In a caliper, an adjusting nut moves one leg through this post, which swivels in the leg while a fixed screw slides through it. Heights are from the leg's underside.

1. The leg is 2.0 mm thick with a 4.0 mm hole.
2. The M3.5 screw runs parallel to the leg's face, with its axis 3.5 mm below the underside.
3. A sleeve on the screw pushes the post from one side with up to 14 N, or 340 N when the nut is forced. Its nose is 4.8 mm in diameter with a 0.3 mm, 45° chamfer, and must be centred.
4. Above the leg, a washer 0.76 mm thick with a 3.1 mm hole keeps the post in for good.
5. The post turns 30.4° in the leg without binding.
6. A similar post stands 9.0 mm away, centre to centre, with the tool shut.
7. Oily workshop use; 6,000 a year.

The post is a stepped stud, turned from S355, which is soft enough to rivet, then cross-drilled and blackened.

The 6 mm body bears on the underside of the leg and leaves 3 mm to the other post. A 3.9 mm journal turns in the hole; 340 N bends it to 340 × 3.5 / 5.8 = 205 MPa. It is 2.1 mm long, 0.1 mm more than the leg, so the washer rests on its shoulder and cannot pinch the leg. The 3 mm stem above is flared over the washer to 3.8 mm; its bending under a forced nut is to be tested.

The cross hole is 3.7 mm, so the screw slides freely. A 90° countersink, 5.2 mm wide, takes the sleeve's chamfer and centres it. Beside the hole 7.6 mm² of metal is left, which yields at 7.6 × 355 = 2.7 kN. The stem must therefore be riveted orbitally, at an estimated 1.4 kN.

CAD program (CadQuery, mm):

```python
"""Guide post."""

import cadquery as cq

LEG_T = 2
POST_HOLE_D = 4
POST_D, POST_L, POST_END_R = 6, 8, 2
JOURNAL_D, JOURNAL_L, STEM_D = POST_HOLE_D - 0.1, LEG_T + 0.1, 3
RIVET_D, RIVET_TOP_D, RIVET_H = 3.4, 3.8, 1.1  # flared orbitally with 1.4 kN, half of what the guide post bears beside its hole
WASHER_T = 0.76
EDGE = 0.3
CLEAR_D = 3.7  # bore of the sleeve and the guide post
SOCKET_D = 5.2
SCREW_DROP = 3.5  # axis below the legs
cross_hole_d = CLEAR_D
countersink_d = SOCKET_D

rivet_z = JOURNAL_L + WASHER_T
post = (
    cq.Workplane("XZ")
    .polyline([
        (0, -POST_L),
        (POST_D / 2, -POST_L),
        (POST_D / 2, 0),
        (JOURNAL_D / 2, 0),
        (JOURNAL_D / 2, JOURNAL_L),
        (STEM_D / 2, JOURNAL_L),
        (STEM_D / 2, rivet_z),
        (RIVET_D / 2, rivet_z),
        (RIVET_TOP_D / 2, rivet_z + RIVET_H),
        (0, rivet_z + RIVET_H),
    ])
    .close()
    .revolve(360, (0, 0), (0, 1))
    .edges("<Z").fillet(POST_END_R)
    .edges(">Z").fillet(EDGE / 2)
    .copyWorkplane(cq.Workplane("ZY", origin=(-POST_D / 2, 0, -SCREW_DROP)))
    .cskHole(cross_hole_d, countersink_d, 90)
)

result = post
```
